A belt turns the elbow of a small robot arm through this part, four times slower than its 16-tooth AT3 pinion. Heights are from the upper face of the top bearing's inner ring, 30 mm bore, which is level with the arm's frame. The 30 mm shaft ends at 4 mm, with four M3 threads on an 11.25 mm radius and a 15 mm slip ring in its bore. Tightening those screws must also clamp the inner ring. The 10 mm belt's middle is at 10.4 mm. A magnetic ring, 54 x 44 x 1 mm, must sit with its underside at 3.6 mm, over a fixed reader. A bracket passes overhead at 18.5 mm. Peak torque is 5 N m. Indoor use, 150 a year.

Four to one on a 16-tooth pinion means 64 teeth, 60.7 mm across the tips. At 5 N m the belt pulls with 164 N, which aluminium teeth bear easily. The blank is turned from bar, then hobbed while it is held on its bore, so that the teeth run true to the shaft.

The hob must run out at both ends, so there are no fixed flanges. A 56 mm spigot on each side takes a thin ring, bonded on later. Below, a 44 mm step seats the magnetic ring.

The hub slips over the shaft's end and stands on the inner ring only, 33.6 mm across. Its inner shoulder stays 0.2 mm off the shaft, so the four screws press on the bearing and not on the shaft. Their heads sink into a 46 mm recess, and the whole part ends at 16.2 mm, under the bracket. A 16 mm bore clears the slip ring.

The part in build123d (millimetres):

```python
"""Elbow pulley. The upper face of the top bearing's inner ring, from which the brief counts heights, is at z = 66 here."""

import math
from build123d import *

CLEAR = {2: 2.4, 2.5: 2.9, 3: 3.4, 4: 4.5, 5: 5.5, 6: 6.6}  # ISO 273 medium
LEAD_IN = 0.4
BOND = 0.05
CLAMP_GAP = 0.2
FLANGE_SEAT = 0.5
BELT = {2: (0.254, 0.38), 3: (0.205, 0.6), 5: (0.571, 1.17)}
ROUND_GROOVE = {2: (1.3, 0.13), 5: (3.175, 0.47)}  # diameter, centre under the land
AT_GROOVE = (1.1, 1.5, 25)  # AT3 without backlash: depth, width at the root, flank angle


def polar(r, angles, centre=(0, 0)):
    return [(centre[0] + r * math.cos(math.radians(a)), centre[1] + r * math.sin(math.radians(a))) for a in angles]


def pitch_r(pitch, teeth):
    return pitch * teeth / (2 * math.pi)


def tip_r(pitch, teeth):
    return pitch_r(pitch, teeth) - BELT[pitch][0]


ELBOW_BELT = (3, 64, 16, 206, 10)
ELBOW_BEARING = (30, 42, 7)
FRAME_Z = (34.5, 66)
ELBOW_BELT_Z, ELBOW_SHAFT_Z, ELBOW_BORE, ELBOW_SCREWS = 76.4, (32, 70), 15, polar(11.25, (45, 135, 225, 315))
ELBOW_CODE = (54, 44)
CODE_T = 1
DOWN = (Align.CENTER, Align.CENTER, Align.MAX)
CUT = Mode.SUBTRACT


def spots(axis, level, points):
    """Places on the face that looks along axis at that level; the points give the other two coordinates."""
    k = "XYZ".index(axis[1])
    way = [int(axis[0] + "1") * (i == k) for i in range(3)]
    return [Plane(origin=(*p[:k], level, *p[k:]), z_dir=way).location for p in points]


def prism(sketch, z0, z1, mode=Mode.ADD):
    extrude(Pos(0, 0, z0) * sketch, z1 - z0, dir=(0, 0, 1), mode=mode)


def turned(profile):
    """A body of revolution about z from (radius, z) corners."""
    with BuildSketch(Plane.XZ) as section:
        Polygon(*profile, align=None)
    revolve(section.sketch, Axis.Z)


def holes(places, d, depth):
    with Locations(*places):
        Cylinder(d / 2, depth, align=DOWN, mode=CUT)


def grooves(pitch, teeth, z0, z1, turn=0):
    """A toothed pulley's grooves."""
    r = tip_r(pitch, teeth)
    with BuildSketch() as cut:
        with PolarLocations(r, teeth, turn):
            if pitch in ROUND_GROOVE:
                d, under = ROUND_GROOVE[pitch]
                with Locations((-under, 0)):
                    Circle(d / 2)
            else:
                deep, root, flank = AT_GROOVE
                mouth = root + 2 * (deep + 0.1) * math.tan(math.radians(flank))
                Polygon((-deep, -root / 2), (0.1, -mouth / 2), (0.1, mouth / 2), (-deep, root / 2), align=None)
    prism(cut.sketch, z0, z1, CUT)


def land(bearing):
    """The diameter of a shoulder that touches the inner ring only."""
    return bearing[0] + 3.6


ELBOW_TEETH_Z, ELBOW_SPIGOT_D, ELBOW_WEB_Z = (ELBOW_BELT_Z - 5.3, ELBOW_BELT_Z + 5.3), 56, ELBOW_SHAFT_Z[1] + 5
ELBOW_CODE_Z = ELBOW_TEETH_Z[0] - FLANGE_SEAT - CODE_T


def rim_profile(belt, span, spigot):
    """A pulley's rim, from below; the flanges are pieces of their own, so that the hob runs out."""
    (low, high), r, tip = span, spigot / 2, tip_r(*belt[:2])
    return [(r, low - FLANGE_SEAT), (r, low), (tip, low), (tip, high), (r, high), (r, high + FLANGE_SEAT)]


def hub_profile(bearing, bore, web, end, foot):
    """From the seat of the screws down the bore and over the shaft's end, to the face that bears on the upper inner ring."""
    r, c = bearing[0] / 2 + 0.015, LEAD_IN
    return [(bore / 2, web), (bore / 2, end), (r, end), (r, foot + c), (r + c, foot), (land(bearing) / 2, foot)]


ELBOW_PULLEY_PROFILE = [*hub_profile(ELBOW_BEARING, ELBOW_BORE + 1, ELBOW_WEB_Z, ELBOW_SHAFT_Z[1] + CLAMP_GAP, FRAME_Z[1]),
                        (land(ELBOW_BEARING) / 2, ELBOW_CODE_Z), ((ELBOW_CODE[1] - BOND) / 2, ELBOW_CODE_Z), ((ELBOW_CODE[1] - BOND) / 2, ELBOW_CODE_Z + CODE_T),
                        *rim_profile(ELBOW_BELT, ELBOW_TEETH_Z, ELBOW_SPIGOT_D), (23, ELBOW_TEETH_Z[1] + FLANGE_SEAT), (23, ELBOW_WEB_Z)]

with BuildPart() as part:
    turned(ELBOW_PULLEY_PROFILE)
    grooves(*ELBOW_BELT[:2], *ELBOW_TEETH_Z)
    holes(spots("+Z", ELBOW_WEB_Z, ELBOW_SCREWS), CLEAR[3], ELBOW_WEB_Z - ELBOW_SHAFT_Z[1])

result = part.part
```
